- The output flange of a palletizing arm, to which customers screw their grippers.
- Datum: its joint with the wrist reducer, on the tool axis. The tool side faces down.
- Reducer: face 160 mm across, pilot bore 80, 6 deep; M10 threads on a 130 circle at 90, 150, 210, 270 and 330°.
- Tool: face 34 from the datum, to ISO 9409-1-125-6-M10: six M10 on 125 from 0°, pilot 80, one 10 mm dowel at 30°.
- A steel tube of 50 outside and 40 inside is held in the middle, 16 deep from the datum. Hose and cable pass through it.
- Spent reducer grease has to be let out here. Between times a DIN 908 plug M8×1, with a flat collar 12 across, shuts the way.
- Zero of the turn: an 8 mm gauge pin in the rim, at 0°, lines up with one in the wrist housing.
- Load: 160 kg hung below, 1,220 N m of twist.
- Sawdust; handled bare at tool changes. 400 a year.

Two bolt patterns share one disc, so their angles matter most. The reducer's five screws stand between the tool's six threads. The sixth gap, at 30°, holds the tool's dowel. At about 38 kN a screw and a friction of 0.15, five screws hold 5 × 38 × 0.15 × 0.065 = 1.85 kN m, above the 1.22 needed. Their heads are sunk 11, so the tool's face stays flat.

I turn the disc from C45 bar, 160 across and 34 thick, with a 5 mm spigot for the reducer and an 80 recess for the tool. The tube presses into a ground bore of 50 and stops on a shoulder at 16. Below it the way stays 40 wide.

A small hole from the reducer's side meets an M8×1 port in the rim, where the grease leaves. The port's plug couldn't seal on the bare rim: its collar is flat, and the round rim falls away 0.2 under it. So it sits on a spot face 14.5 across and 0.4 deep; the rim falls 0.33 at the edge of that, and the face comes out flat all round. A second hole in the rim takes a gauge pin for the zero. Yellow zinc protects a face that can't be painted.

The part in OpenSCAD (millimetres):

```openscad
// Tool flange, drawn upside down: z = 0 is the joint with the reducer, and z points to the tool. Angles run anticlockwise as seen from the tool.

$fn = 96;
eps = 0.01;

PLAY = 0.06;
ELBOW_SEAL_BORE = 50;

// ISO 9409-1-125-6-M10
FLANGE_D = 160;
FLANGE_T = 34;
FLANGE_PILOT = 80;
FLANGE_SPOTS_D = 125;
WRIST_TUBE_BORE = 40;
TUBE_SUNK = 16;

PILOT_H = 5;
PILOT_DEPTH = 8;
CHAMFER = 1;
SCREWS_D = 130;
DRAIN_ANGLE = 30;
DRAIN_Z = 9;
PORT_R = 34;
ZERO_Z = 8;

// A drilled hole down from z = 0, with the drill's cone below its full depth
module drill(d, depth) {
    rotate_extrude()
        polygon([[0, -depth - 0.3 * d], [d / 2, -depth], [d / 2, eps], [0, eps]]);
}

// A flat-bottomed bore down from z = 0
module bore(d, depth) {
    translate([0, 0, -depth]) cylinder(d = d, h = depth + eps);
}

module flange_body() {
    c = CHAMFER;
    pilot = (FLANGE_PILOT - PLAY) / 2;
    rim = FLANGE_D / 2;
    recess = FLANGE_PILOT / 2;
    tube = WRIST_TUBE_BORE / 2;
    seat = ELBOW_SEAL_BORE / 2;
    floor_z = FLANGE_T - PILOT_DEPTH;

    rotate_extrude($fn = 360)
        polygon([
            [pilot - c, -PILOT_H], [pilot, -PILOT_H + c],
            [pilot, 0],
            [rim - c, 0], [rim, c],
            [rim, FLANGE_T - c], [rim - c, FLANGE_T],
            [recess + c, FLANGE_T], [recess, FLANGE_T - c],
            [recess, floor_z],
            [tube + c, floor_z], [tube, floor_z - c],
            [tube, TUBE_SUNK + c], [tube + c, TUBE_SUNK],
            [seat, TUBE_SUNK],
            [seat, -PILOT_H + c], [seat + c, -PILOT_H]
        ]);
}

module flange_holes() {
    translate([0, 0, FLANGE_T]) {
        // M10 cap screws, counterbored
        for (angle = [90 : 60 : 330])
            rotate([0, 0, angle]) translate([SCREWS_D / 2, 0, 0]) {
                drill(11, FLANGE_T + 1);
                bore(17.5, 11);
            }

        // M10 threads for the tool
        for (angle = [0 : 60 : 300])
            rotate([0, 0, angle]) translate([FLANGE_SPOTS_D / 2, 0, 0]) {
                drill(8.5, 24.5);
                bore(10, 20);
            }

        // reamed dowel hole
        rotate([0, 0, 30]) translate([FLANGE_SPOTS_D / 2, 0, 0]) {
            drill(9.8, 14);
            bore(10, 12);
        }
    }
}

// spent grease leaves under the wrist reducer; the plug's flat collar seals on the spot face
module flange_drain() {
    rotate([0, 0, DRAIN_ANGLE]) {
        translate([FLANGE_D / 2, 0, DRAIN_Z]) rotate([0, 90, 0]) {
            drill(7, 48);
            bore(8, 10);
            bore(14.5, 0.4);
        }
        translate([PORT_R, 0, -PILOT_H]) rotate([180, 0, 0])
            drill(5.5, 14);
    }
}

// One of the two holes that gauge pins bring in line when an axis stands at zero
module zero_hole() {
    translate([FLANGE_D / 2, 0, ZERO_Z]) rotate([0, 90, 0]) {
        drill(7.8, 8);
        bore(8, 8);
    }
}

difference() {
    flange_body();
    flange_holes();
    flange_drain();
    zero_hole();
}
```
